In each end of a hollow ABS lure a screw eye takes the line or a hook. Design the piece it threads into, 100,000 a year for both ends.

Datum is the flat seat inside the tip, with a 1.6 mm hole through it for the eye. From there inward runs a round-bottomed bed about 3.7 mm wide, open at the top. A 0.9 mm cross web, centred 8.6 mm from the seat, can support the far end, and its bed narrows at 45 degrees from 8.45 mm on.

The point of the eye's 1.6 mm thread reaches 5.6 mm past the seat at the nose and 7.5 mm at the tail; the last 2 mm are tapered. It pulls the piece against the seat with 147 N, and driving it tries to turn the piece. Beyond lies the air chamber, which must stay dry even with the eye loose.

The pull presses this piece onto its seat, so it needs bearing area and thread length more than a strong joint. I make a round ABS tube, 3.6 mm at the mouth, solvent-cemented into the shell. The cement seals the mouth and resists the driving torque.

147 N over the 8.2 mm² of seat round the 1.6 mm hole is 18 MPa. At the nose, the shorter case, 3.6 mm of full thread strips at about π × 1.6 × 3.6 × 20 MPa = 360 N.

The pilot is 1.28 mm, 80 percent of the thread, and 8.1 mm deep, which leaves 0.6 mm beyond the deeper eye. A closed floor of 1.2 mm keeps the chamber dry, and the length comes to 9.3 mm. A 0.8 mm chamfer on the closed end rides on the web and wedges the tube toward its seat.

It is injection moulded along its axis and gated at the chamfer, so that the mouth stays clean.

The model, in CadQuery:

```python
"""Eye boss. The mouth lies on XY, the closed end toward -Z."""

import math
import cadquery as cq

LENGTH = 86
RIB_DRAFT = 0.5
BOSS_FLOOR = 1.2
PILOT = 0.8
PILOT_SPARE = 0.6
EYE_WIRE = 1.6
EYE_SHANK = 10
TAIL_EYE_SINK = 1.2
EYE_BOSS_D = 3.6
EYE_BOSS_CHAMFER = 0.8
TAIL_SEAT_X = 82.3
EYE_BOSS_L = EYE_SHANK - (LENGTH - TAIL_EYE_SINK - TAIL_SEAT_X) + PILOT_SPARE + BOSS_FLOOR


def pilot(d, depth):
    """A cored hole for a thread of diameter d, which has its size halfway down."""
    lean = depth / 2 * math.tan(math.radians(RIB_DRAFT))
    return (
        cq.Workplane("XZ")
        .polyline([(0, 0), (PILOT * d / 2 + lean, 0), (PILOT * d / 2 - lean, -depth), (0, -depth)])
        .close()
        .revolve(360, (0, 0, 0), (0, 1, 0))
    )


def boss_form():
    """An eye boss's outside. The chamfer wedges it against its seat."""
    top_r = EYE_BOSS_D / 2
    end_r = top_r + EYE_BOSS_L * math.tan(math.radians(RIB_DRAFT))
    return (
        cq.Workplane("XZ")
        .polyline([(0, 0), (top_r, 0), (end_r, -EYE_BOSS_L), (0, -EYE_BOSS_L)])
        .close()
        .revolve(360, (0, 0, 0), (0, 1, 0))
        .faces("<Z")
        .edges()
        .chamfer(EYE_BOSS_CHAMFER)
    )


result = boss_form().cut(pilot(EYE_WIRE, EYE_BOSS_L - BOSS_FLOOR))
```
